This is the lower half of the sealed housing in a robotic pool cleaner, dry at 4 m depth; a flat cover closes it, and 30,000 are needed a year. From the pump's axis (x forward, y left, mm) and the sealing face (depth): the pump motor, 63 across, hangs 93 deep; a gearmotor, 42 across, lies at x 55.9, depth 22.2, from y −106 to 11, on a bracket screwed at (21, −96) and (21, −80), depth 35, whose plate, y −108 to −106, stands on the box at depth 40.3; its shaft leaves to the right through a 24 × 5 bearing from y −131 and two 26 × 7 seals from y −137.5; a board rests at depth 39 on (−24, 42), (−24, 82), (39, 42) and (54, 82). Chassis screws enter from below at (−22, −96), (−22, 76) and (48, ±62), depth 75, and a brush arch of 48 radius about x 107.1, depth 78.4, must be cleared.

Water at 4 m presses with 39 kPa, so the box has to be stiff and hold its shape round the seals. I mould it in polypropylene with 30% glass, 3 mm thick.

Only the pump motor needs depth. The floor therefore lies 51 mm down, with a round pot, 72 mm across, under that motor. Toward the front the floor rises at 45° and clears the brush arch by about 2 mm. Three outside ribs, 12 mm high, brace it.

The rim is 119.5 × 228 mm with 25 mm corners, round which an O-ring bends easily. Its groove, 3.3 × 1.9 mm, squeezes a 2.5 mm cord by 24%. Sixteen screw bosses stand outside the groove, so no screw hole can leak inward.

A slide forms the shaft's boss on the right. The bearing's seat is moulded undersize and milled to 24 mm, because it locates the shaft in the seals.

The part in CadQuery (millimetres):

```python
"""Motor box, in the robot's coordinates: z is up, the pump's axis stands at x 64, y 0, and the sealing face lies at z 119."""

import math
import cadquery as cq

DRAFT = 1.0
PIN_DRAFT = 0.6
PILOT = 3.3
BOSS = 8.6
PILOT_S = 2.3
BOSS_S = 6.4
PITCH = 10.55  # of the robot's track; from here to DRIVE_Z, the sizes of track, wheels and gears only place the gearmotor's axis
FRONT_TEETH = 40
BAND, LUG = 3.2, 3.6
FRONT_PITCH_R = FRONT_TEETH * PITCH / math.tau
FRONT_R = FRONT_PITCH_R - BAND / 2
FRONT_X, FRONT_Z = 150, FRONT_R + BAND + LUG
MODULE = 2.5
RING_TEETH = 43
PINION_TEETH = 12
MESH = MODULE * (RING_TEETH - PINION_TEETH) / 2
DRIVE_ANGLE = 141
DRIVE_X, DRIVE_Z = FRONT_X + MESH * math.cos(math.radians(DRIVE_ANGLE)), FRONT_Z + MESH * math.sin(math.radians(DRIVE_ANGLE))
MOTOR_LEGS, MOTOR_LEG_Z = [(42, -96), (42, 76), (112, -62), (112, 62)], 44
BOX = (26.5, 146, -129, 99, 25)
BOX_Z = 68
BOX_TOP = 119
BOX_WALL = 3
BOX_FLANGE = 9.8
BOX_CHAMFER = 128  # the floor rises from here to clear the arch over the front brush
BOX_SCREWS, BOX_SCREW_OUT = ((63, 96), (-82, -37, 7, 52)), 5.8  # and one at each corner
SEAL_GROOVE = (3.3, 1.9)
SEAL_INSET = 0.2
BOX_RIB = (2.4, 12)
FLOOR_RIBS = (-96, -62, 62)
DRIVE_SEAL = 26
PUMP_X = 64
POT_D, POT_Z = 72, 21
GEAR_FACE = 106
BRACKET_T, BRACKET_HALF, BRACKET_FOOT, BRACKET_SCREWS = 2, 18, 84, [(85, -96), (85, -80)]
SHAFT_BOSS = (32, 152)
SEAL_SEAT = 137.5
BEARING = (15, 24, 5)  # 6802; it centres the shaft but can slide endways in its seat, as the gearmotor locates the shaft endways
BOARD, BOARD_Z = (36, 122, 38, 86), 80
BOARD_SCREWS = [(BOARD[0] + 4, BOARD[2] + 4), (BOARD[0] + 4, BOARD[3] - 4), (BOARD[1] - 19, BOARD[2] + 4), (BOARD[1] - 4, BOARD[3] - 4)]  # the gearmotor slides in past the third boss


def tan(degrees):
    return math.tan(math.radians(degrees))


def polar(radius, degrees, about=(0, 0)):
    return about[0] + radius * math.cos(math.radians(degrees)), about[1] + radius * math.sin(math.radians(degrees))


def outline(x0, x1, y0, y1, radius=0, inset=0.0, z=0):
    """A rectangle with rounded corners, moved inward by inset, at height z."""
    sketch = cq.Sketch().rect(x1 - x0 - 2 * inset, y1 - y0 - 2 * inset)
    if radius:
        sketch = sketch.vertices().fillet(radius - inset)
    return sketch.moved(cq.Location(cq.Vector((x0 + x1) / 2, (y0 + y1) / 2, z)))


def prism(corners, start, end, draft=DRAFT, inset=0.0):
    """An outline extruded from height start to end; it narrows by draft on the way."""
    first = outline(*corners, inset=inset, z=start)
    last = outline(*corners, inset=inset + abs(end - start) * tan(draft), z=end)
    return cq.Workplane("XY").placeSketch(first, last).loft(ruled=True)


def pegs(d, points, start, end, draft=DRAFT):
    """Round bosses or core pins at points (x, y), d across at height start, narrowing toward end."""
    length = abs(end - start)
    cone = cq.Solid.makeCone(d / 2, d / 2 - length * tan(draft), length, cq.Vector(0, 0, start), cq.Vector(0, 0, math.copysign(1, end - start)))
    return cq.Workplane("XY").pushPoints(points).eachpoint(lambda loc: cone.moved(loc), True, True)


def bosses(points, seat, root, d=BOSS, pilot=PILOT):
    """Screw bosses with their pilot holes, from their seat back to their root."""
    return pegs(d, points, seat, root, -DRAFT).cut(pegs(pilot, points, seat, root, PIN_DRAFT))


def box_screws():
    x0, x1, y0, y1, r = BOX
    corners = [polar(r + BOX_SCREW_OUT, 45 + 90 * k, at) for k, at in enumerate(((x1 - r, y1 - r), (x0 + r, y1 - r), (x0 + r, y0 + r), (x1 - r, y0 + r)))]
    return corners + [(x, y) for x in BOX_SCREWS[0] for y in (y0 - BOX_SCREW_OUT, y1 + BOX_SCREW_OUT)] + [(x, y) for y in BOX_SCREWS[1] for x in (x0 - BOX_SCREW_OUT, x1 + BOX_SCREW_OUT)]


def box_body(wall=0.0):
    bottom, bend = BOX_Z + wall, BOX_CHAMFER - wall * tan(22.5)
    side = [(0, bottom), (bend, bottom), (bend + 40, bottom + 40), (bend + 40, 140), (0, 140)]
    return (
        prism(BOX, BOX_TOP, BOX_Z - 1, 0.6, wall)
        .intersect(cq.Workplane("XZ").polyline(side).close().extrude(260, both=True))
        .union(pegs(POT_D - 2 * wall, [(PUMP_X, 0)], bottom, POT_Z + wall))
    )


def box_rib(y, root, tip, start=BOX[0], end=BOX[1]):
    return prism((start, end, y - BOX_RIB[0] / 2, y + BOX_RIB[0] / 2), root, tip)


bearing_seat = BEARING[1]

floor, (width, depth), (boss_d, end) = BOX_Z + BOX_WALL, SEAL_GROOVE, SHAFT_BOSS
top = cq.Workplane("XY", origin=(0, 0, BOX_TOP))
groove = (
    top.placeSketch(outline(*BOX, inset=SEAL_INSET - width / 2)).extrude(-depth, combine=False)
    .cut(top.placeSketch(outline(*BOX, inset=SEAL_INSET + width / 2)).extrude(-depth, combine=False))
)

box = (
    box_body()
    .union(prism(BOX, BOX_TOP, BOX_TOP - 3.5, 1, -BOX_FLANGE))
    .union(prism(BOX, BOX_TOP - 3.5, BOX_TOP - 4, 87.2, 0.1 - BOX_FLANGE))
    .union(cq.Workplane("XZ", origin=(DRIVE_X, -120, DRIVE_Z)).circle(boss_d / 2).extrude(end - 120, taper=0.5))
)
for y in FLOOR_RIBS:
    box = box.union(box_rib(y, BOX_Z + 1, BOX_Z - BOX_RIB[1], BOX[0] + 2, BOX_CHAMFER - 5))
box = (
    box.union(pegs(BOSS, MOTOR_LEGS, MOTOR_LEG_Z, BOX_Z, -DRAFT))
    .union(pegs(BOSS_S, box_screws(), BOX_TOP - 3, BOX_TOP - 12))
    .cut(box_body(BOX_WALL))
    .cut(groove)
    .cut(pegs(PILOT, MOTOR_LEGS, MOTOR_LEG_Z, BOX_Z, PIN_DRAFT))
    .cut(pegs(PILOT_S, box_screws(), BOX_TOP, BOX_TOP - 12, PIN_DRAFT))
    .union(bosses(BRACKET_SCREWS, BRACKET_FOOT, floor))
    .union(bosses(BOARD_SCREWS, BOARD_Z, floor, BOSS_S, PILOT_S))
    .union(box_rib(-GEAR_FACE - BRACKET_T, floor - 1, DRIVE_Z - BRACKET_HALF - 0.1, 100, BOX_CHAMFER - 2))  # the bracket's plate stands on it
)
seats = [(0, -118), (bearing_seat / 2, -118), (bearing_seat / 2, -SEAL_SEAT), (DRIVE_SEAL / 2, -SEAL_SEAT), (DRIVE_SEAL / 2, 0.6 - end), (DRIVE_SEAL / 2 + 0.4, -end), (0, -end)]  # 6802 bearing, two 12 x 26 x 7 seals
box = box.cut(cq.Workplane("XY", origin=(DRIVE_X, 0, DRIVE_Z)).polyline(seats).close().revolve(360, (0, 0, 0), (0, 1, 0)))

result = box
```
